- Turns exhaust flow into shaft power in a truck turbocharger, at 100,000 rpm, counterclockwise seen from the exhaust outlet. Gas enters radially at up to 700 °C and leaves along the axis.
- Datum: the weld face to the shaft; plus is toward the exhaust outlet.
- Shaft: 17.6 mm boss with a 9.98 mm spigot, 2 mm long.
- An 18 mm bore surrounds the joint up to +3 mm; a fixed heat shield reaches +3.2 mm.
- Gas enters between +2 and +18 mm.
- Housing: its wall starts at 76.7 mm diameter at +18 mm, curves in with a 16.4 mm radius, and is a 68.2 mm bore from +29 to +45 mm. Keep about 0.6 mm clear.
- A spanner must hold the rotor from the outlet side while a nut at its far end is tightened.
- The maker has no lost-wax foundry and no nickel alloys.
- 20,000 a year.

Spin sets the shape. All ten blades are radial at every section, so rotation pulls them without bending them. They run straight at the 76 mm inlet and curl back 32 degrees by the 67 mm outlet.

Blades taper from 3 mm, measured at the axis, to 0.8 mm at the tip. Where they stand tallest, the pull at the root is about 340 MPa (density × speed² × the blade's moment, over root thickness). Root fillets of 2 mm suit a ball cutter.

Without a wax foundry, the wheel is forged in stainless 420, turned, milled passage by passage, welded to the shaft and hardened. This costs several times as much as casting. It also misses the heat: 420 holds this stress only to about 450 °C. For 700 °C the same shape must be bought cast in nickel alloy, and wheels in 420 must not be released for engines.

A 10 mm socket, 2.5 mm deep, centres the shaft for welding. The nose ends in a hexagon 17 mm across flats and 9 mm long.

The part in FreeCAD (millimetres):

```python
"""Turbine wheel. It turns about X; the weld face, the brief's datum, lies at x = -29, and the exhaust outlet is toward -X."""

from math import asin, cos, degrees, hypot, radians, sin, sqrt, tan

import FreeCAD as App
import Part
from FreeCAD import Vector

NOZZLE_X = -31
GAP = 16
SHROUD_X = NOZZLE_X - GAP
TURBINE_R, EXDUCER_R, TURBINE_X, EXDUCER_X, WELD_X = 38, 33.5, -33, -71, -29
TURBINE_BEND_X = -58
TURBINE_BEND = 17
TURBINE_BLADES, TURBINE_WRAP, TURBINE_BLADE_T, TURBINE_FILLET = 10, 32, (3, 0.8), 2  # thickness at the axis and at the tip
TURBINE_NOSE_X, TURBINE_NOSE_AF = -80, 17  # a spanner holds the rotor here while its nut is tightened
BLADE_PHASE = 10
BORE_D = 18

AXIS = Vector(1, 0, 0)


def polar(r, angle):
    return r * cos(radians(angle)), r * sin(radians(angle))


def spline(points, parameters):
    curve = Part.BSplineCurve()
    curve.interpolate(Points=points, Parameters=parameters)
    return curve.toShape()


def blade(stations, radii, angle, thickness):
    """A twisted blade; angle(x, r) is where its middle lies, and thickness(x, r) is taken square to it."""
    sections = []
    for x in stations:

        def half(r):
            along = r * radians(angle(x + 0.5, r) - angle(x - 0.5, r))
            outward = r * radians(angle(x, r + 0.5) - angle(x, r - 0.5))
            return degrees(asin(thickness(x, r) / 2 * hypot(1, along, outward) / r))

        a, b = (
            [Vector(x, *polar(r, angle(x, r) + side * half(r))) for r in radii]
            for side in (1, -1)
        )
        sections.append(
            Part.Wire(
                [
                    spline(a, radii),
                    Part.makeLine(a[-1], b[-1]),
                    spline(b, radii),
                    Part.makeLine(b[0], a[0]),
                ]
            )
        )
    return Part.makeLoft(sections, True, False, False, 8)


def rounded(before, corner, after, radius):
    """The arc that rounds a corner of a profile."""
    a = (before - corner).normalize()
    b = (after - corner).normalize()
    half = a.getAngle(b) / 2
    inward = (a + b).normalize()
    return Part.Arc(
        corner + a * (radius / tan(half)),
        corner + inward * (radius / sin(half) - radius),
        corner + b * (radius / tan(half)),
    ).toShape()


def radius_arc(start, end, radius):
    """The short arc between two points of a profile, bulging to the left of the way from start to end."""
    chord = end - start
    left = Vector(-chord.y, chord.x, 0).normalize()
    sagitta = radius - sqrt(radius**2 - (chord.Length / 2) ** 2)
    return Part.Arc(start, (start + end) * 0.5 + left * sagitta, end).toShape()


def turned(edges):
    """A solid of revolution about X."""
    return Part.Face(Part.Wire(edges)).revolve(Vector(0, 0, 0), AXIS, 360)


def merged(shape):
    """Joins neighbouring faces, and edges, that lie on the same geometry."""
    unifier = Part.ShapeUpgrade.UnifySameDomain(shape, True, True, True)
    unifier.build()
    return unifier.shape()


WELD_R = BORE_D / 2 - 0.2
TURBINE_DISC_R, TURBINE_HUB_R, TURBINE_NOSE_R = 23, 13, TURBINE_NOSE_AF / 2 + 1
WELD_SOCKET_D, WELD_SOCKET_DEPTH = 10, 2.5  # centres the shaft for welding


def turbine_curl(x, r):
    """The same angle at every radius, so that spin only pulls a blade and does not bend it: straight at the inlet, curled back at the exit."""
    return TURBINE_WRAP * (max(TURBINE_X - x, 0) / (TURBINE_X - EXDUCER_X)) ** 3.5


def tapered(thickness, tip):
    """A blade thins from the axis to its tip."""
    return lambda x, r: thickness[0] + (thickness[1] - thickness[0]) * r / tip


def is_root(edge):
    """Whether an edge is where a blade meets the hub, between the ends of the finished wheel."""
    middle = edge.CenterOfMass
    return (
        isinstance(edge.Curve, Part.BSplineCurve)
        and EXDUCER_X < middle.x < TURBINE_X
        and hypot(middle.y, middle.z) < TURBINE_DISC_R + 1
    )


def make_turbine_wheel():
    back, front = TURBINE_X + 6, EXDUCER_X - 5
    disc_corner = Vector(TURBINE_X - 2.5, TURBINE_DISC_R, 0)
    hub_corner = Vector(TURBINE_X - 11, TURBINE_HUB_R, 0)
    disc_edge = Vector(back, TURBINE_DISC_R, 0)
    hub_end = Vector(front, TURBINE_HUB_R, 0)
    disc_arc = rounded(disc_edge, disc_corner, hub_corner, 2)
    hub_arc = rounded(disc_corner, hub_corner, hub_end, 22)
    outline = Part.makePolygon(
        [
            hub_arc.Vertexes[-1].Point,
            hub_end,
            Vector(front, 0, 0),
            Vector(back, 0, 0),
            disc_edge,
            disc_arc.Vertexes[0].Point,
        ]
    )
    slope = Part.makeLine(disc_arc.Vertexes[-1].Point, hub_arc.Vertexes[0].Point)
    hub = turned(outline.Edges + [disc_arc, slope, hub_arc])

    one = blade(
        [back + (front - back) * k / 14 for k in range(15)],
        (8.0, 18.0, 29.0, TURBINE_R + 2.0),
        turbine_curl,
        tapered(TURBINE_BLADE_T, TURBINE_R),
    )
    blades = [
        one.rotated(Vector(0, 0, 0), AXIS, BLADE_PHASE + 360 / TURBINE_BLADES * k)
        for k in range(TURBINE_BLADES)
    ]

    bend_start = Vector(SHROUD_X + 0.5, TURBINE_R, 0)
    bend_end = Vector(TURBINE_BEND_X, EXDUCER_R, 0)
    outline = Part.makePolygon(
        [
            bend_end,
            Vector(EXDUCER_X, EXDUCER_R, 0),
            Vector(EXDUCER_X, 0, 0),
            Vector(TURBINE_X, 0, 0),
            Vector(TURBINE_X, TURBINE_R, 0),
            bend_start,
        ]
    )
    contour = turned(outline.Edges + [radius_arc(bend_start, bend_end, TURBINE_BEND)])

    foot_start = Vector(TURBINE_X + 1.5, WELD_R, 0)
    foot_end = Vector(TURBINE_X, WELD_R + 1.5, 0)
    outline = Part.makePolygon(
        [
            foot_end,
            Vector(TURBINE_X, 0, 0),
            Vector(WELD_X, 0, 0),
            Vector(WELD_X, WELD_R, 0),
            foot_start,
        ]
    )
    boss = turned(outline.Edges + [radius_arc(foot_start, foot_end, 1.5)])

    socket = Part.makeCylinder(
        WELD_SOCKET_D / 2, WELD_SOCKET_DEPTH, Vector(WELD_X, 0, 0), Vector(-1, 0, 0)
    )

    corner_r = TURBINE_NOSE_AF / cos(radians(30)) / 2
    hexagon = Part.makePolygon(
        [Vector(EXDUCER_X, *polar(corner_r, 60 * (k % 6))) for k in range(7)]
    )
    nose = (
        Part.Face(hexagon)
        .extrude(Vector(TURBINE_NOSE_X - EXDUCER_X, 0, 0))
        .common(
            Part.makeCylinder(
                TURBINE_NOSE_R,
                EXDUCER_X - TURBINE_NOSE_X,
                Vector(EXDUCER_X, 0, 0),
                Vector(-1, 0, 0),
            )
        )
    )

    wheel = merged(hub.fuse(blades))
    wheel = wheel.makeFillet(TURBINE_FILLET, [edge for edge in wheel.Edges if is_root(edge)])
    return merged(wheel.common(contour).fuse(boss).cut(socket).fuse(nose))


result = make_turbine_wheel()
Part.show(result)
```
